On a robot's blow-off tool, this part carries a straight air tube and feeds it from a flow valve. Origin: the tool's axis, on the outer face of its mounting plate; z points outward.

- Two M4 screws come through the plate at (−33, −2) and (−33, 25) and stand 6.5 mm out of it.
- Air tube: male G1/8, 6 mm long, Ø12 shoulder, parallel to z at (−28.5, 10).
- Valve: male G1/8, 6 mm long, with a Ø15 body that must clear the plate. It enters from the −y side.
- Four screw recesses, Ø9.5 at (±11.1, ±11.1), must stay open for a key.
- Air at 5 bar feeds a 1.5 mm jet.
- A 50 N sideways knock can land on the tube's nozzle, 91 mm beyond this part.
- 300 a year, in dust and mist.

This is a manifold with two ports at right angles, small enough to mill from 6061 bar: 23 × 43 mm and 29 mm high. Its inner side, at x −17, stays 1.1 mm clear of the screw recesses.

Both ports lie in the plane x −28.5. A 5 mm air way is drilled down the middle of each, and the two meet inside, so no extra hole has to be plugged. Their area is 11 times the jet's. The valve's port is 15 mm above the plate, which leaves about 7 mm under the valve.

The screws stand 4.5 mm to one side of the ports. In line with them, their 8 mm deep threads would almost break into the valve's port.

An outward knock tips the block over its edge, 7 mm from the screws: 50 × 120 / (2 × 7) = 430 N each, which M4 screws hold.

CAD program (FreeCAD, mm):

```python
"""Lance block, which carries the air tube. Here z = 0 is the plate's inner face: the brief's origin, on its outer face, lies at z = 14."""

import FreeCAD as App
import Part
from FreeCAD import Vector
import math

PITCH = {4: 0.7}
DRILL_POINT = 140


def drill(part, mouth, into, d, depth):
    """Drills a hole whose full diameter goes to the depth, with the drill's point beyond it."""
    r = d / 2
    tip = r / math.tan(math.radians(DRILL_POINT / 2))
    part = part.cut(Part.makeCylinder(r, depth, mouth, into))
    return part.cut(Part.makeCone(r, 0, tip, mouth + into * depth, into))


def tap(part, mouth, into, d, pitch, depth):
    """Drills the core two pitches deeper than the thread, then opens the thread to its full diameter."""
    core = round((d - pitch) * 20) / 20
    part = drill(part, mouth, into, core, depth + 2 * pitch)
    return part.cut(Part.makeCylinder(d / 2, depth, mouth, into))


TOOL_PLATE = (-40, 50, -43, 46, 14)
LANCE_BLOCK = (-40, -17, -10, 33, 29)
G_EIGHTH = (9.728, 0.907)  # ISO 228 G1/8
LANCE_AT = (-28.5, 10)
PORT_DEPTH = 8
AIR_WAY = 5

LANCE_BLOCK_SPOTS = ((-33, -2), (-33, 25))
PORT_LEVEL = TOOL_PLATE[4] + 15
LANCE_PORT = Vector(LANCE_AT[0], LANCE_AT[1], TOOL_PLATE[4] + LANCE_BLOCK[4])
LANCE_VALVE_PORT = Vector(LANCE_AT[0], LANCE_BLOCK[2], PORT_LEVEL)

x0, x1, y0, y1, height = LANCE_BLOCK
block = Part.makeBox(x1 - x0, y1 - y0, height, Vector(x0, y0, TOOL_PLATE[4]))

down = Vector(0, 0, -1)
block = tap(block, LANCE_PORT, down, *G_EIGHTH, PORT_DEPTH)
block = drill(block, LANCE_PORT, down, AIR_WAY, LANCE_PORT.z - PORT_LEVEL)

for x, y in LANCE_BLOCK_SPOTS:
    block = tap(block, Vector(x, y, TOOL_PLATE[4]), Vector(0, 0, 1), 4, PITCH[4], 8)

inward = Vector(0, 1, 0)
block = tap(block, LANCE_VALVE_PORT, inward, *G_EIGHTH, PORT_DEPTH)
block = drill(block, LANCE_VALVE_PORT, inward, AIR_WAY, LANCE_AT[1] - LANCE_BLOCK[2] + 3)

result = block
Part.show(result)
```
